The flexible shaft on our scroll saw breaks its rubber sheath first where the sheath leaves its metal end fittings. Please design something that spreads the bend there. One goes on each end of the shaft, which makes 24,000 a year.

Datum: the shoulder at the back of the fitting, 12.4 mm across. Behind it a plain round seat, 9.08 mm in diameter, runs 14 mm back. The sheath, 6.5 mm outside, comes out of that seat and carries on. It does not turn, but the user pulls it sideways in every direction all day.

The part should push on by hand, stay on without glue or a clip, and leave the sheath free to slide inside. Expect sweat, oil and grinding dust.

An open coil bends with the sheath in any direction and stiffens it just where it leaves the metal. I wind it from 1 mm stainless 304 wire, because sweat would rust plain spring wire.

The coil is 10.7 mm outside and 8.7 mm inside. On the 9.08 mm seat it is forced open by 0.38 mm, and grips by its own spring. A coil of this size is wound to about ±0.1 mm, so the seat opens it by 0.28 to 0.48 mm. Wound 9 mm inside, it would be forced open by only 0.08 mm, and some would come out 9.1 mm inside and sit loose. The wire is spring-hard, since soft wire would stay open, and the coil goes on by hand with a twist that opens it. Nine turns at 6.8 mm pitch make up most of it; the first two cover 13.6 mm, almost the whole 14 mm seat. The other seven stand free round the sheath, with 1.1 mm of room all round, so the sheath can slide as it bends.

The last two turns lie close, at 1.3 mm pitch, so the sheath meets a short sleeve at the end and not a single wire. The whole spring is about 65 mm long, of which some 50 mm guides the sheath behind the fitting.

The part in CadQuery (millimetres):

```python
"""Relief spring. From the ferrule's shoulder backward. It is wound smaller than it sits, so its first two turns grip the ferrule; its last two lie close."""

import math

import cadquery as cq

RELIEF_D, RELIEF_WIRE, RELIEF_TURNS, RELIEF_PITCH = 10.7, 1, 9, 6.8
END_TURNS, END_PITCH = 2, 1.3

r = (RELIEF_D - RELIEF_WIRE) / 2
steps = [(k / 12, min(k / 12, RELIEF_TURNS)) for k in range(12 * (RELIEF_TURNS + END_TURNS) + 1)]
coil = cq.Workplane("XY").spline([
    (
        r * math.cos(2 * math.pi * turn),
        r * math.sin(2 * math.pi * turn),
        RELIEF_WIRE / 2 + wide * RELIEF_PITCH + (turn - wide) * END_PITCH,
    )
    for turn, wide in steps
])

result = (
    cq.Workplane(cq.Plane(origin=coil.val().startPoint(), xDir=(1, 0, 0), normal=coil.val().tangentAt(0)))
    .circle(RELIEF_WIRE / 2)
    .sweep(coil, isFrenet=True, transition="transformed")
)
```
